We need 1,000 hollow shafts a year for a rotary evaporator's drive, each turning a 20 mm glass vapour tube at up to 250 rpm with 0.5 N m. From the motor's centre, positive toward the flask: a rotor of 35 mm bore and 44 mm outside lies from -20 to 20 mm; two bearings of 30 mm bore lie from 31 to 44 mm on each side; the tube's 21.6 mm bead starts at 43 mm, and behind it three 15 mm long bushes, 23.34 mm across, and two O-rings of 2 mm cord must centre and grip the tube; a retainer with a 28 x 1 thread starts at 48.5 mm and has its seat at 61 mm; between bead and seat a split bush, 23.34 mm across with a 25 mm flange from 59 to 61 mm, passes the retainer's push to the bead and must be kept from opening; and a 4 mm locking pin at 25 mm rests 20.6 mm from the axis and moves 4 mm inward. An obstacle can press the flask with 110 N at 252 mm, and traces of solvent may get in.

Everything that turns is lined up by this shaft, so it is turned from stainless 303, which does not rust if solvent or condensate gets in.

The obstacle puts up to 110 N x 290 / 75 = 425 N on the front bearing. That load stands still while the inner ring turns, and a loose ring would creep. Both journals are therefore ground to 30.01 mm for a tight fit, in one holding so that they line up.

The rotor seat is 34.94 mm, which leaves a film for adhesive, and a 40 mm collar stops the rotor at 20 mm. The collar has four holes, 4.5 mm across and 4 mm deep, so the locking pin finds one within a quarter turn.

Inside, the bore is 23.4 mm. It leaves 1.7 mm round the tube and squeezes the 2 mm O-rings by 15%. It steps down to 21 mm at -6 mm, where the 49 mm stack of bushes and rings ends. The bore also keeps the split bush closed over the tube. The shaft stops at 58 mm, 3 mm short of the retainer's seat and 1 mm short of the split bush's flange, so the retainer presses through that bush on the packing and not on the shaft.

The part in OpenSCAD (millimetres):

```openscad
// Sleeve.

$fn = 96;

BEARING_W = 13;
BEARING_Z = 31;
JOURNAL = 30.01;
STATOR_HALF = 20;
LOCK_Z = 25;
LOCK_TRAVEL = 4;
LOCK_COLLAR_R = 20;
LOCK_HOLE = 4.5;
SLEEVE_END = 58;
GLAND_D = 23.4;
BUSH_H = 15;
CORD = 2;
BEAD_Z = 43;
SLEEVE_STEP = BEAD_Z - 3 * BUSH_H - 2 * CORD;  // as tightened: squeezed 15% in the bore, each O-ring would be 2.2 wide
eps = 0.01;

// A place at radius r whose z axis points outward.
module radial(angle, r, z) {
    rotate([0, 0, angle]) translate([r, 0, z]) rotate([0, 90, 0]) children();
}

// An (r, z) outline revolved about z.
module turned(points) {
    rotate_extrude() polygon(points);
}

function reversed(points) = [for (i = [len(points) - 1 : -1 : 0]) points[i]];

SEAT_Z = BEARING_Z + BEARING_W;
SLEEVE_OUT = [
    [14.5, -SEAT_Z - 1], [JOURNAL / 2, -SEAT_Z], [JOURNAL / 2, -BEARING_Z],
    [17.47, -BEARING_Z], [17.47, STATOR_HALF], [LOCK_COLLAR_R, STATOR_HALF],
    [LOCK_COLLAR_R, BEARING_Z - 1], [17.5, BEARING_Z - 1], [17.5, BEARING_Z],
    [JOURNAL / 2, BEARING_Z], [JOURNAL / 2, SEAT_Z],
    [14, SEAT_Z + 2], [14, SLEEVE_END - 0.8], [13.2, SLEEVE_END]
];
SLEEVE_IN = [
    [10.5, -SEAT_Z - 1], [10.5, SLEEVE_STEP], [GLAND_D / 2, SLEEVE_STEP],
    [GLAND_D / 2, SLEEVE_END - 1.5], [GLAND_D / 2 + 0.5, SLEEVE_END]
];

module sleeve() {
    difference() {
        turned(concat(SLEEVE_OUT, reversed(SLEEVE_IN)));
        for (a = [0 : 90 : 270])
            radial(a, LOCK_COLLAR_R, LOCK_Z)
                translate([0, 0, -LOCK_TRAVEL])
                    cylinder(d = LOCK_HOLE, h = LOCK_TRAVEL + eps);
    }
}

sleeve();
```
